The tank hangs under a spraying drone's hub, among its legs. Datum: ground level under the hub's centre; x right, y rear, z up, mm.

- Holds 10 L of crop spray, with air above; little stays behind when pumped out.
- Four lugs, 25 high on 30 mm flanges, join its top to the hub at z 339: (±105, -18), (±70, 64).
- Legs, 24 over their sleeves, run from (±129, ±116, 194) to (±91, ±116, 339).
- Rubber-covered bars at y ±116 support it at z 206; side rails reach z 205.
- Ahead of y -88, a pump shelf occupies z 267 and above.
- Outlet boss at the lowest point and a level-switch boss low at the back: flange 36, pilot 25.8.
- Filler neck at (0, 240): flange 76, pilot 54.8.
- 20 g landings, full: 2.2 kN.
- 120 a year.

Ten litres must fit round four legs, so the tank is a cross in plan: about 330 mm wide in the middle, about 210 mm in front and behind. The legs pass the waist, and the sides lean with them at 14.5 degrees. The lobes also damp sloshing.

HDPE resists the chemicals. Rotomoulding makes a closed, complicated body with cheap tooling, which suits 120 a year. It asks for an even wall, here 2.5 mm, and generous radii, 16 mm on most edges.

The front lobe's top drops to z 260, 7 mm under the pump shelf. A shallow groove across the top stiffens it.

Front and rear floors slope towards a cone that drops 60 mm to the outlet. Flat strips beside the cone empty only as the aircraft tilts. The cone's bottom and a raised pad on its back wall each keep at least 38 mm flat for the 36 mm flanges. Their openings are 26 mm and the filler's is 55 mm, so the pilots centre with 0.2 mm of play.

CAD program (build123d, mm):

```python
"""Tank."""

import functools
import math
from build123d import *

CUT = Mode.SUBTRACT
LEG_SPLAY = 14.5
LEAN = math.tan(math.radians(LEG_SPLAY))
TANK_FLOOR, TANK_TOP, TANK_WALL = 206, 314, 2.5
TANK_LOBES = [(338, -101, 101), (222, -228, 294)]  # width at the floor, front, rear
TANK_STEP = 260
TANK_RIB = [(175, TANK_TOP), (150, TANK_TOP - 6), (125, TANK_TOP)]  # stiffens the top
TANK_SIDE = [(-255, 214), (-130, TANK_FLOOR), (130, TANK_FLOOR), (320, 256), (320, TANK_TOP), *TANK_RIB, (-60, TANK_TOP), (-82, TANK_STEP), (-255, TANK_STEP)]  # y, z
TANK_CORNER, TANK_NOTCH, TANK_SWEEP, TANK_EDGE = 30, 12, 22, 16
SUMP_D, SUMP_FLAT, SUMP_Z, SUMP_BLEND = 214, 46, 146, 10
BOSS_HOLE = 26
NECK_HOLE = 55
FILLER_Y = 240
LEVEL_PAD, LEVEL_PAD_H = 44, 3  # a flat for the level switch on the back of the sump
SUMP_SLOPE = math.degrees(math.atan2(TANK_FLOOR - SUMP_Z, (SUMP_D - SUMP_FLAT) / 2))
LEVEL_SEAT = Pos(0, (SUMP_D + SUMP_FLAT) / 4, (TANK_FLOOR + SUMP_Z) / 2) * Rot(180 + SUMP_SLOPE, 0, 0) * Pos(0, 0, LEVEL_PAD_H)


def disc(d, z0, z1, at=((0, 0),), mode=Mode.ADD):
    with Locations(*[(x, y, (z0 + z1) / 2) for x, y in at]):
        Cylinder(d / 2, abs(z1 - z0), mode=mode)


def turned(*profile, mode=Mode.ADD):
    """Revolves a profile of (diameter, z) about z; it is closed along the axis."""
    with BuildSketch(Plane.XZ) as section:
        Polygon((0, profile[0][1]), *[(d / 2, z) for d, z in profile], (0, profile[-1][1]), align=None)
    revolve(section.sketch, Axis.Z, mode=mode)


def creases(part):
    """The edges at which two faces meet at an angle."""
    faces = {}
    for face in part.faces():
        for edge in face.edges():
            faces.setdefault(edge, []).append(face)
    return [e for e, pair in faces.items() if pair[0].normal_at(e @ 0.5).dot(pair[-1].normal_at(e @ 0.5)) < 0.99]


def level_pad(inset):
    """A low cone whose flank falls at 30 degrees; z = 0 on its flat."""
    with BuildPart() as pad:
        flat, depth = LEVEL_PAD - 2 * inset * math.tan(math.radians(15)), 14
        turned((flat + 2 * depth / math.tan(math.radians(30)), -inset - depth), (flat, -inset))
        fillet(pad.edges().filter_by(GeomType.CIRCLE).sort_by(Axis.Z)[-1], SUMP_BLEND - inset)
    return pad.part


@functools.cache
def tank_form(inset=0):
    """A cross in plan, so that the legs pass its waist and the lobes damp sloshing; the floor drains into a cone."""
    with BuildPart() as form:
        for width, front, rear in TANK_LOBES:
            with BuildSketch(Plane.XZ.offset(inset - rear)), Locations((0, TANK_FLOOR - 10)):
                Trapezoid(width + 20 * LEAN - 2 * inset * math.hypot(1, LEAN), TANK_TOP - TANK_FLOOR + 20, 90 - LEG_SPLAY, align=(Align.CENTER, Align.MIN))
            extrude(amount=rear - front - 2 * inset)
        fillet([e for e in creases(form.part) if abs((e % 0).Z) > 0.9 and not form.part.is_inside(e @ 0.5 + Vector(math.copysign(1, (e @ 0.5).X), -math.copysign(1, (e @ 0.5).Y)))], TANK_CORNER - inset)
        fillet([e for e in creases(form.part) if abs((e % 0).Z) > 0.9], TANK_NOTCH + inset)
        with BuildSketch(Plane.YZ):
            with BuildLine():
                FilletPolyline(*TANK_SIDE, radius=TANK_SWEEP, close=True)
            make_face()
            if inset:
                offset(amount=-inset)
        extrude(amount=TANK_LOBES[0][0], both=True, mode=Mode.INTERSECT)
        fillet(creases(form.part), TANK_EDGE - inset)
        drawn_in = 2 * inset * math.tan(math.radians(SUMP_SLOPE / 2))
        turned((SUMP_FLAT - drawn_in, SUMP_Z + inset), (SUMP_D - drawn_in, TANK_FLOOR + inset))
        for rim, radius in ((0, SUMP_BLEND - inset), (-1, SUMP_BLEND + inset)):
            fillet(ShapeList(creases(form.part)).sort_by(Axis.Z)[rim], radius)
        add(LEVEL_SEAT * level_pad(inset))
    return form.part


with BuildPart() as tank:
    add(tank_form())
    add(tank_form(TANK_WALL), mode=CUT)
    disc(BOSS_HOLE, SUMP_Z, SUMP_Z + 2 * TANK_WALL, mode=CUT)
    with Locations(LEVEL_SEAT):
        disc(BOSS_HOLE, -2 * TANK_WALL, 1, mode=CUT)
    disc(NECK_HOLE, TANK_TOP - 2 * TANK_WALL, TANK_TOP, [(0, FILLER_Y)], CUT)

result = tank.part
```
